In a spring-applied motor brake, this is the plate that six springs push against a friction disc and a magnet pulls back. Springs press with 1.35 kN in all, at radius 68. The magnet's face is 164 mm across with a 52 mm bore; its coil groove runs from 72 to 112 mm diameter. Three fixed sleeves, 12 mm across, stand at radius 73, 120 degrees apart, and hold magnet and friction plate exactly 18 mm apart. Between these lie the 10 mm disc and this part, which must have 0.4 mm to move. It must not turn: half of the 45 N m braking torque comes to it. A rubber band of 165.6 mm bore surrounds it. Our yearly need is 600.

The thickness follows from the stack: 18 - 10 - 0.4 = 7.6 mm. It sets the air gap directly, so the plate is laser cut from 8 mm sheet and both faces are ground.

S235 is soft magnetically and cheap. The flux has to cross the plate at the inner pole's edge, where it finds 2π x 36 x 7.6 = 1,720 mm², close to the pole's own 1,950. A much thinner plate would choke it.

Outside and bore match the magnet, 164 and 52 mm, so both poles are covered but for the slots. Three slots, 12.3 mm wide and open to the rim, slide on the sleeves. They take 22.5 / (3 x 0.073) = 103 N each, so plain steel edges do. Open slots leave the plate free to lie flat on the disc, and cost nothing extra on the laser.

The model, in CadQuery:

```python
"""Armature. Slides on the three sleeves, which take the braking torque."""

import cadquery as cq

BRAKE_D = 164
BRAKE_BORE = 52
ARMATURE_T = 7.6
BRAKE_SCREW_R, BRAKE_SCREW_ANGLES, BRAKE_SLEEVE = 73, (0, 120, 240), 12

t = ARMATURE_T

armature = (
    cq.Workplane("XY")
    .circle(BRAKE_D / 2)
    .circle(BRAKE_BORE / 2)
    .extrude(t)
)

slots = (
    cq.Workplane("XY")
    .polarArray(BRAKE_SCREW_R + 10, 0, 360, len(BRAKE_SCREW_ANGLES))
    .slot2D(20 + BRAKE_SLEEVE + 0.3, BRAKE_SLEEVE + 0.3)
    .extrude(t)
)

result = armature.cut(slots)
```
